A sealed aluminium box on a bulkhead holds the boat's computers. Its back must have no screw holes inside, so the units need a mounting plate of their own. The room inside is 554 × 414 mm.

It carries, with flange size and hole pattern:
- computer 192 × 130, holes 178 × 110
- autopilot 142 × 90, holes 128 × 70
- network switch 112 × 110, holes 98 × 90
- modem 122 × 90, holes 108 × 70
- radio receiver 92 × 70, holes 78 × 50
- circuit board 220 × 140, on six press-in M3 standoffs with 4.2 mm seats, at −104, 14 and 104 by ±64 from its centre

Flanges are 5 mm thick and take 4.8 × 13 tapping screws. The units weigh 3.1 kg together, at up to 3 g. Leave a way for wiring between them. Six a year.

The screws need depth behind the plate, and the back must stay whole. A top hat of 2 mm 5052 gives both: cut flat, folded on the brake, and welded to the back by its two 18 mm feet.

It stands 22 mm high. The screws come out 6 mm behind the top, which has 20 mm of room beneath it. The top is 470 × 334 mm, and with the feet the piece is 370 wide, so it goes into the box with room round it for cables.

The layout is two rows. Computer, autopilot and switch stand in the upper one; modem, radio receiver and board in the lower. Neighbours are 8 mm or more apart, and at least 37 mm is left between the rows for wiring. That makes twenty 3.8 mm pilot holes and six 4.2 mm standoff seats.

At 3 g the units pull with about 90 N in all, which the folded edges carry easily.

The model, in build123d:

```python
"""Box chassis."""

import math
from build123d import *

GRILLE_W = 150
GRILLE_H = 112
GRILLE_BAR = 18
SLEEVE_H = 180
RADIO_H = 175
SECTOR_H = 810
EAR = 22
CHASSIS = (470, 330, 22, 2)
BOARD_AT = (115, -82)
BOARD_HOLES = [(x, y) for x in (-104, 14, 104) for y in (-64, 64)]
POWER_UNITS = {
    "Solar controller": (116, 130, 60, 6, 5, [(-365, 165), (-205, 165), (-45, 165)]), "Turbine controller": (150, 142, 82, 8, 5, [(135, 165)]),
    "Charge converter": (150, 130, 70, 8, 5, [(335, 165)]), "Fuse block": (130, 60, 36, 0, 5, [(-355, 35), (-175, 35), (-10, -28)]), "Service busbar": (280, 36, 24, 0, 12, [(90, 35)]),
    "Service fuse": (70, 44, 36, 0, 2, [(-160, -50), (-380, -50), (-270, -50), (340, 40), (-350, -225)]), "Main fuse": (80, 44, 40, 0, 2, [(-350, -150)]),
    "Sense fuse": (40, 30, 30, 0, 2, [(-240, -150)]),
    "Contactor": (70, 70, 75, 0, 4, [(-135, -150)]), "Precharge unit": (100, 50, 45, 0, 4, [(-135, -228)]), "Charge contactor": (64, 60, 55, 0, 4, [(340, -55)]),
    "Motor controller": (240, 150, 85, 12, 8, [(85, -150)]), "Shunt": (130, 44, 34, 0, 4, [(340, -150), (180, -28)])}
BOX_UNITS = {
    "Mission computer": (160, 130, 65, 10, 3, [(-135, 90)]), "Autopilot": (110, 90, 30, 0, 8, [(40, 105)]), "Network switch": (80, 110, 35, 0, 4, [(175, 100)]),
    "Modem": (90, 90, 30, 0, 4, [(-170, -70)]), "Radio stop": (60, 70, 30, 0, 3, [(-55, -70)])}
WALL_UNITS = {
    "Switching module": (200, 120, 60, 0, 11, [("Aft", -660, 1150, 1), ("Main", 640, 1150, -1)]), "AIS transponder": (140, 100, 50, 0, 4, [("Main", 640, 1330, -1)]),
    "Bus block": (210, 44, 30, 0, 10, [("Main", 640, 980, -1)]), "Bus supply": (90, 50, 36, 0, 2, [("Main", 890, 980, -1)]), "Bilge panel": (160, 100, 50, 0, 8, [("Main", 890, 1170, -1)]),
    "Energy monitor": (200, 120, 50, 0, 12, [("Aft", 660, 1150, 1)]), "Turbine brake": (90, 70, 70, 0, 3, [("Aft", 700, 1330, 1)]), "Mast switch": (180, 120, 60, 0, 6, [("Fore", 250, 1200, -1)])}
UNITS = {**POWER_UNITS, **BOX_UNITS, **WALL_UNITS}
SCREW_PILOT = 3.8
STANDOFF_D = 4.2
ARCH_PANEL = (240, 180)


def corners(w, h):
    return [(x * w / 2, y * h / 2) for x in (-1, 1) for y in (-1, 1)]


def circle_of(count, d, first=0):
    return [(d / 2 * math.cos(a), d / 2 * math.sin(a)) for a in (math.radians(first + 360 * k / count) for k in range(count))]


def pair(pitch):
    return [(-pitch / 2, 0), (pitch / 2, 0)]


def unit_holes(w, h):
    return corners(w + 18, h - 20) if h > 50 else pair(w + 18)


PATTERN = {
    "GNSS antenna": circle_of(3, 116, 90), "Whip antenna": circle_of(3, 48), "Rod antenna": circle_of(3, 56), "Patch antenna": pair(96),
    "Arm foot": circle_of(3, 48), "Lamp post": pair(120), "Horn": pair(88), "Work light": pair(76), "Sidelight": [(0, -44), (0, 44)], "Stop button": corners(62, 62), "Isolator": corners(66, 66),
    "Pad eye": pair(66), "Charge inlet": circle_of(4, 104, 45), "Vent": circle_of(4, 170, 45), "Bilge outlet": circle_of(3, 46), "Bilge pump": corners(104, 50), "Hatch latch": pair(36),
    "Side grille": corners(GRILLE_W - GRILLE_BAR, GRILLE_H - GRILLE_BAR), "Cable transit": corners(150, 40), "Camera box": corners(66, SLEEVE_H - 20), "Rudder sensor": pair(76),
    "Inspection port": circle_of(6, 230), "Vented loop": [(0, -10), (0, -70)], "Daylight sensor": pair(54), "Deck gland": pair(64),
    "Arch panel": [(x * (ARCH_PANEL[0] / 2 - 10), y * (ARCH_PANEL[1] / 2 - 10)) for x in (-1, 0, 1) for y in (-1, 1)],
    "Radio unit": [(0, -RADIO_H / 2 - EAR), (0, RADIO_H / 2 + EAR)], "Sector antenna": [(0, -SECTOR_H / 2 - EAR), (0, SECTOR_H / 2 + EAR)],
    **{name: unit_holes(*sizes[:2]) for name, sizes in UNITS.items()}}
LOW, CUT = (Align.CENTER, Align.CENTER, Align.MIN), Mode.SUBTRACT


def rod(d, z0, z1, at=((0, 0),), mode=Mode.ADD):
    with Locations(*((x, y, z0) for x, y in at)):
        Cylinder(d / 2, z1 - z0, align=LOW, mode=mode)


def legs_to_edges(start, heading, legs):
    """A tangent chain of straights and arcs in the plane, and its end."""
    point, way, edges = Vector(start), Vector(1, 0).rotate(Axis.Z, heading), []
    for leg in legs:
        if isinstance(leg, tuple):
            radius, angle = leg
            centre = point + way.rotate(Axis.Z, math.copysign(90, angle)) * radius
            middle, end = (centre + (point - centre).rotate(Axis.Z, angle * k) for k in (0.5, 1))
            edges.append(Edge.make_three_point_arc(point, middle, end))
            way = way.rotate(Axis.Z, angle)
        else:
            end = point + way * leg
            edges.append(Edge.make_line(point, end))
        point = end
    return edges, point


def folded(points, t, radius=None):
    """The section of a bent strip: points lie on its middle, radius is the inner one."""
    points, radius = [Vector(p) for p in points], (radius or t) + t / 2
    ways = [(b - a).normalized() for a, b in zip(points, points[1:])]
    turns = [0, *(math.degrees(math.atan2(a.cross(b).Z, a.dot(b))) for a, b in zip(ways, ways[1:])), 0]
    setback = [radius * math.tan(math.radians(abs(a) / 2)) for a in turns]
    flats = [(b - a).length - setback[k] - setback[k + 1] for k, (a, b) in enumerate(zip(points, points[1:]))]
    sides = []
    for off in (t / 2, -t / 2):
        legs = [leg for flat, a in zip(flats, turns[1:]) for leg in [flat] + [(radius - math.copysign(1, a) * off, a)] * bool(a)]
        start = points[0] + ways[0].rotate(Axis.Z, 90) * off
        sides.append((start, *legs_to_edges(start, math.degrees(math.atan2(ways[0].Y, ways[0].X)), legs)))
    (a, left, b), (c, right, d) = sides
    return Face(Wire([*left, Edge.make_line(b, d), *right, Edge.make_line(c, a)]))


def hat(w, h, foot, t, radius=None):
    """A top hat that stands on its feet: w inside, h over all."""
    x = (w + t) / 2
    return folded([(-x - t / 2 - foot, t / 2), (-x, t / 2), (-x, h - t / 2), (x, h - t / 2), (x, t / 2), (x + t / 2 + foot, t / 2)], t, radius)


STANDOFFS = [(BOARD_AT[0] + x, BOARD_AT[1] + y) for x, y in BOARD_HOLES]


def pilots(units):
    return [(x + u, y + v) for name, sizes in units.items() for x, y in sizes[-1] for u, v in PATTERN[name]]


with BuildPart() as chassis:
    extrude(Plane.YZ * hat(*CHASSIS[1:3], 18, CHASSIS[3]), CHASSIS[0] / 2, both=True)
    rod(SCREW_PILOT, 10, 30, pilots(BOX_UNITS), CUT)
    rod(STANDOFF_D, 10, 30, STANDOFFS, CUT)

result = chassis.part
```
